Needed: the underside of a toy quadcopter's front arm, which also carries a folding leg. Origin: rotor axis; the arm's hinge is at x -52; z is height above ground, in mm.

1. Arm: a drum 19.8 inside, rim at z 28.3, then a channel 14.4 wide to x -12.8 and 10.2 beyond, which narrows to 8.6 from x -45.1 to -47.1. Screws: 1.2 at radius 9.3, ±52°, in bosses that end at the rim, 3 wide there; 1.4 at x -35.3, in a boss that ends at z 31.2.
2. Lower rotor bush, 4 x 2, base at z 33.8.
3. Motor, 8.5 x 20, axis z 35.9, front face x -9.3. Press it upward into the arm's two cradles, 1.2 thick from x -13.3 and -27.8 toward the rotor, through a rubber pad, 4 x 2.2 x 1.5, and let warm air out.
4. Leg: pin 2 x 9.4 at x 8.4, z 26.9; neck 6.4 wide, blade 8.5 at its widest. Its sprung brace, 3.2 wide, has a head 6 wide at x 2.5 to 3.9, top at z 27.5. Lock the leg open until the brace is pinched toward the blade; hold it when folded 90° inward. Two ribs of the arm come down to z 27.95, where they span x 7.5 to 9.4 and 3.5 to 4.6 to either side, and hold the pins down; the arm's ledges at z 28.3 take the open leg's heel.
5. The 142 g drone may land on one leg.
6. 400,000 a year.

Bearing, motor and leg all meet in this floor, so it is one ABS moulding: a cup under the drum and a 1 mm plate under the motor.

The leg's pins drop into blind slots from above, and the leg's room opens downward. Both therefore draw straight out of the mould. The arm's ribs then hold the pins down, and its ledges take the upward push of a landing. Open, the head of the brace stands under a ledge that overlaps it by 1 mm, which keeps the leg from folding. Folded, the brace enters a well up to z 32.8, and its head clicks behind two bumps of 0.5 mm.

The roof of that well carries the bush, in a seat 0.04 mm tight.

The pad sits in a recess at x -20, where the motor squeezes it by 0.35 mm. Two saddles stand 0.05 mm below the can and a stop 0.15 mm behind it, so a knock can't unseat the motor. Four slots let the air out.

The model, in CadQuery:

```python
"""Front cover."""

import math
import cadquery as cq

WALL = 1.0
DRAFT = 1.0
FINE_DRAFT = 0.6
PLAY = 0.1
POD_CLEAR = 1.6
PIN_CLEAR = 1.3
PIN_HEAD = 2.6
PIN_BOSS = 2.6
FRONT_L = 52
ARM_W = 12.2
POD_D, POD_Z0 = 21.8, 28.3
BLOCK_W, BLOCK_L = 16.4, 13.8
RELIEF = 0.8
RELIEF_AT = 3.7
PLATE_Z0 = 30.2  # the cover's plate
PLATE_Z1 = PLATE_Z0 + WALL
CUP_SCREW_R, CUP_SCREW_ANGLES, ROOT_SCREW = 9.3, (52, -52), (-35.3, 0)
OUTLETS, OUTLET_L, OUTLET_W = [(-27, 2.7), (-14.4, 2.7)], 6.6, 2.4  # cooling air leaves the cover here
CUP_D, CUP_Z0, CUP_STEP = 21.4, 25, 26.9
LEG_X = 8.4
LEG_Z = 26.9
LEG_PIN = 2
LEG_NECK = 6.4
BRACE_W = 3.2
LUG_T = 1.5
LUG_X = 10.5
LUG_Y = 5.8
BRACE_X = 2.5
CATCH_Z = 27.5
CATCH_H = 1.4
CATCH_HOLD = 1
CATCH_RAKE = 8
CHANNEL_W, CHANNEL_Z, CLICK = 8.8, (26.2, 27.4), 0.5  # the folded blade's bed, and the bump that keeps it there
WELL_Z = LEG_Z + LEG_X - BRACE_X  # the folded brace stops here
MOTOR_D = 8.5
MOTOR_L = 20
MOTOR_X = -9.3
MOTOR_Z = 35.9
CRADLES, ARCH_T, MOTOR_PAD_X = (-13.3, -27.8), 1, -20
PAD_W = 4
PAD_H = 2.2
PAD_T = 1.5
PAD_SQUEEZE = 0.35
MOTOR_PAD_Z = MOTOR_Z - MOTOR_D / 2 + PAD_SQUEEZE - PAD_T
BUSH_D = 4
BUSH_L = 2
SEAT_D = 6.4
PRESS = 0.04
LOW_BUSH_Z = WELL_Z + WALL


def polar(r, angle):
    return r * math.cos(math.radians(angle)), r * math.sin(math.radians(angle))


CUP_SCREWS, CUP_SEAT = [polar(CUP_SCREW_R, angle) for angle in CUP_SCREW_ANGLES], CUP_Z0 + 1.2


def level(z):
    return cq.Workplane("XY", origin=(0, 0, z))


def radial(r0, r1, width, z0, z1, corner=0, draft=0):
    """A strip in line with each screw of the cup, rounded at its inner end."""
    sketch = cq.Sketch().rect(r1 - r0, width)
    if corner:
        sketch = sketch.vertices("<X").fillet(corner)
    strip = cq.Workplane("XY", origin=((r0 + r1) / 2, 0, z0)).placeSketch(sketch).extrude(z1 - z0, taper=draft)
    left, right = [strip.rotate((0, 0, 0), (0, 0, 1), angle) for angle in CUP_SCREW_ANGLES]
    return left.union(right)


def pin_slots():
    """They take the leg's pins from above."""
    r, y = (LEG_PIN + PLAY) / 2, LEG_NECK / 2 + PLAY
    return (
        cq.Workplane("XZ", origin=(0, -y, 0))
        .moveTo(LEG_X - r - 0.1, LOW_BUSH_Z + 1)
        .lineTo(LEG_X - r, LEG_Z)
        .threePointArc((LEG_X, LEG_Z - r), (LEG_X + r, LEG_Z))
        .lineTo(LEG_X + r + 0.1, LOW_BUSH_Z + 1)
        .close()
        .extrude(LUG_T)
        .mirror("XZ", union=True)
    )


def leg_room(grow=0):
    """Open from below: a bed for the folded blade, a well for the brace, the ledge under which its head stands, and the shaft in which that swings."""
    low, far, back, edge = CUP_Z0 - 1, POD_D / 2 + 2, BRACE_X - 0.05, BRACE_X + CATCH_HOLD
    rake = CATCH_HOLD * math.tan(math.radians(CATCH_RAKE))

    def across(side):
        profile = cq.Workplane("XZ").polyline(side).close()
        if grow:
            profile = profile.offset2D(grow, "intersection")
        return profile.extrude(far, both=True)

    def band(width):
        return level(low - grow).rect(4 * far, width + 2.3 * grow).extrude(WELL_Z + 2 - low + grow, taper=FINE_DRAFT)

    bed = across([(-far, low), (edge, low), (edge, CHANNEL_Z[0]), (back, CHANNEL_Z[0]), (-CUP_D / 2, CHANNEL_Z[1]), (-far, CHANNEL_Z[1])])
    well = across([(-far, low), (far, low), (far, WELL_Z), (-4.4, WELL_Z), (-9.3, POD_Z0 - 0.3), (-far, POD_Z0 - 0.3)])
    well = well.faces(">Z").edges("<X").fillet(2.5 + grow)
    shaft = across([(back, low), (far, low), (far, WELL_Z), (edge + 0.1, WELL_Z), (edge, CATCH_Z + 0.05 + rake), (back, CATCH_Z + 0.05)])
    widths = (CHANNEL_W, BRACE_W + 6 * PLAY, LEG_NECK + 4 * PLAY)
    return [room.intersect(band(w)) for room, w in zip((bed, well, shaft), widths)]


def cover_plan(length):
    """The plate, from the hinge tube to the motor's face."""
    inset = WALL + PLAY
    block, beam = BLOCK_W / 2 - inset, ARM_W / 2 - inset
    slim = beam - RELIEF
    shift = inset * math.tan(math.atan2(RELIEF, 2) / 2)
    side = [
        (MOTOR_X, block),
        (-BLOCK_L + inset, block),
        (-BLOCK_L + inset, beam),
        (-length + RELIEF_AT + 3 + shift, beam),
        (-length + RELIEF_AT + 1 + shift, slim),
        (-length + ARM_W / 2 - 1.5, slim),
    ]
    return side + [(x, -y) for x, y in reversed(side)]


length = FRONT_L

r, spigot = CUP_D / 2, POD_D / 2 - WALL - 0.07
part = (
    cq.Workplane("XZ")
    .polyline([
        (0, CUP_Z0), (r - 0.35, CUP_Z0), (r - 0.3, CUP_STEP), (r - 0.03, CUP_STEP), (r, POD_Z0),
        (spigot, POD_Z0), (spigot, POD_Z0 + 0.9), (spigot - 0.1, POD_Z0 + 1.2), (0, POD_Z0 + 1.2),
    ])
    .close()
    .revolve(360, (0, 0, 0), (0, 1, 0))
    .faces("<Z").edges().fillet(0.8)
)
bowl = level(PLATE_Z1).circle(spigot - WALL - 0.1).extrude(CUP_Z0 + WALL + 0.1 - PLATE_Z1, taper=FINE_DRAFT)
bowl = bowl.cut(radial(CUP_SCREW_R - PIN_HEAD / 2 - WALL, r, PIN_HEAD + 2 * WALL, CUP_Z0, POD_Z0, 1.8, DRAFT))
part = part.cut(bowl)
part = part.union(level(POD_Z0).center((MOTOR_X - r - 0.1) / 2, 0).rect(MOTOR_X + r + 0.1, 10).extrude(PLATE_Z0 - POD_Z0))
part = part.union(level(PLATE_Z0).polyline(cover_plan(length)).close().extrude(WALL))

# the walls round the leg's room, and on them the seat of the lower bush
within = level(CUP_Z0).circle(spigot - 0.15).extrude(LOW_BUSH_Z + 1 - CUP_Z0, taper=1.5)
for walls in leg_room(WALL):
    part = part.union(walls.intersect(within))
top, seat = LOW_BUSH_Z + BUSH_L, (BUSH_D - PRESS) / 2
part = part.union(level(CUP_Z0 + WALL).circle((SEAT_D - 0.2) / 2).extrude(top - CUP_Z0 - WALL, taper=FINE_DRAFT))
part = part.cut(
    cq.Workplane("XZ")
    .polyline([(0, top), (BUSH_D / 2 + 0.15, top), (seat, top - 0.3), (seat, LOW_BUSH_Z), (0, LOW_BUSH_Z)])
    .close()
    .revolve(360, (0, 0, 0), (0, 1, 0))
)

# leg lugs; the spigot makes way for the arm's ribs and bosses
x = LEG_X - LEG_PIN / 2 - 1.1
lugs = cq.Sketch().rect(LUG_X - x, 2 * LUG_Y).vertices(">X").fillet(1.2)
part = part.union(
    cq.Workplane("XY", origin=((x + LUG_X) / 2, 0, POD_Z0)).placeSketch(lugs).extrude(CUP_Z0 - 0.1 - POD_Z0, taper=DRAFT)
)
for room in leg_room():
    part = part.cut(room)
part = part.cut(radial(CUP_SCREW_R - 2, r, PIN_BOSS + 0.7, POD_Z0, PLATE_Z0))
part = part.cut(radial(CUP_SCREW_R - PIN_HEAD / 2, r + 1, PIN_HEAD, CUP_Z0, CUP_SEAT, 1.2))
part = part.cut(level(CUP_SEAT).pushPoints(CUP_SCREWS).circle(PIN_CLEAR / 2).extrude(POD_Z0 - CUP_SEAT))

# the bumps behind which the folded brace's head clicks, and blind slots for the leg's pins
x = LEG_X + CATCH_Z - CATCH_H - LEG_Z
y0, y1 = BRACE_W / 2 + 0.3, LEG_NECK / 2 + 3 * PLAY
bumps = (
    cq.Workplane("XZ", origin=(0, -y0, 0))
    .polyline([(x - 1.8, WELL_Z + 0.1), (x - 0.55, WELL_Z - CLICK), (x + 0.1, WELL_Z + 0.1)])
    .close()
    .extrude(y1 - y0)
    .edges("|Y").edges("<Z").fillet(0.3)
    .mirror("XZ", union=True)
)
part = part.union(bumps).cut(pin_slots())

# under the motor: its pad's seat, a saddle at each cradle and the air outlets; behind it, a stop
x, w, h = MOTOR_PAD_X, PAD_W / 2 + PLAY, PAD_H / 2 + PLAY
pad_seat = cq.Sketch().rect(2 * (h + WALL), 2 * (w + WALL)).vertices().fillet(1)
part = part.union(
    cq.Workplane("XY", origin=(x, 0, PLATE_Z0)).placeSketch(pad_seat).extrude(MOTOR_PAD_Z - WALL - 0.1 - PLATE_Z0, taper=DRAFT)
)
part = part.cut(level(MOTOR_PAD_Z).center(x, 0).rect(2 * h, 2 * w).extrude(PLATE_Z1 - MOTOR_PAD_Z))
part = part.union(
    level(PLATE_Z1)
    .pushPoints([(x + ARCH_T / 2, 0) for x in CRADLES])
    .rect(ARCH_T, 2.4)
    .extrude(MOTOR_Z - MOTOR_D / 2 - 0.05 - PLATE_Z1, taper=DRAFT)
)
outlets = (
    cq.Sketch()
    .push([(x, v) for x, y in OUTLETS for v in (y, -y)])
    .rect(OUTLET_L, OUTLET_W)
    .reset()
    .vertices()
    .fillet(0.6)
)
part = part.cut(level(PLATE_Z0).placeSketch(outlets).extrude(WALL))
part = part.union(
    level(PLATE_Z1).center(MOTOR_X - MOTOR_L - 0.7, 0).rect(1.1, 2.8).extrude(MOTOR_Z - 2.4 - PLATE_Z1, taper=DRAFT)
)
part = part.cut(level(PLATE_Z0).center(*ROOT_SCREW).circle(POD_CLEAR / 2).extrude(WALL))

result = part
```
